Turns the return end of a small toothed-belt drive that pushes cassettes. 150 a year.

Heights count from the plate that the idler's fixed post stands on.

- Belt: GT2, 6 wide, from height 10.06 to 16.06. Its inner side runs on the idler, and both strands must stay parallel to a drive pulley of diameter 12.22.
- Bearings: two 683 (3 x 7 x 3), stacked from 11.56 to 17.56. Their inner rings are held on the post, between a collar of diameter 4.2 and a clip at 17.66.
- The post's body, diameter 9, ends at 8.06.
- A belt clamp comes within 10 mm of the axis at the end of its travel.
- Load: up to 24 N in each strand, 225 turns a minute, stopping and reversing at every cassette.
- The belt must not climb off.

At 48 N and 225 turns a minute the bearings do the work, and the idler only has to hold them and guide the belt. It is turned from 6061 bar in one chucking, so running surface and bearing seat share an axis.

The running diameter is 12.22 - 2 x 0.75 = 10.72 mm, smaller than the pulley's, to keep the strands parallel: the belt's teeth, 0.75 mm high, sink into the pulley but ride on this smooth idler by their tips, so at 12.22 mm each strand would lie 0.75 mm too far out here. That leaves a wall of 1.9 mm round the bearings. The belt clamp must hold the strand on the same line, with the tooth tips 5.36 mm to the side of the idler's axis; it now holds them at 6.11 mm, so the pusher's designer is asked to move the clamp and its seat 0.75 mm toward the axis. The groove is 7 mm wide for the 6 mm belt. Rims of 1 mm keep the belt on; at 16 mm diameter they clear the clamp by 2 mm.

The seat is 12 µm under 7 mm, a light press fit for the outer rings. A lip 3 mm thick stops them from below; its 6 mm bore clears the post's collar. The bearings end flush with the top rim, and the clip lies free above. The underside runs 0.5 mm over the post's body.

The model, in CadQuery:

```python
"""Idler. Z counts from its underside, which runs 8.56 above the plate."""

import cadquery as cq

PULLEY_D = 12.22
BELT_TOOTH = 0.75
RUNNING_D = PULLEY_D - 2 * BELT_TOOTH  # the teeth sink into the pulley, but ride on the idler by their tips
PULLEY_FLANGE = 16
BEARING_D = 7
BEARING_W = 3
BEARING_PRESS = 0.012
IDLER_W = 7
IDLER_RIM = 1
IDLER_LIP, IDLER_LIP_D = IDLER_W + 2 * IDLER_RIM - 2 * BEARING_W, 6  # the bearings end flush, and the clip lies free above them

height = IDLER_W + 2 * IDLER_RIM
idler = (
    cq.Workplane("XY")
    .circle(PULLEY_FLANGE / 2)
    .extrude(IDLER_RIM)
    .faces(">Z")
    .workplane()
    .circle(RUNNING_D / 2)
    .extrude(IDLER_W)
    .faces(">Z")
    .workplane()
    .circle(PULLEY_FLANGE / 2)
    .extrude(IDLER_RIM)
    .faces(">Z")
    .workplane()
    .cboreHole(IDLER_LIP_D, BEARING_D - BEARING_PRESS, height - IDLER_LIP)  # seat of two 683 bearings
    .faces(">Z")
    .edges(cq.selectors.RadiusNthSelector(0))
    .chamfer(0.3)
)

result = idler
```
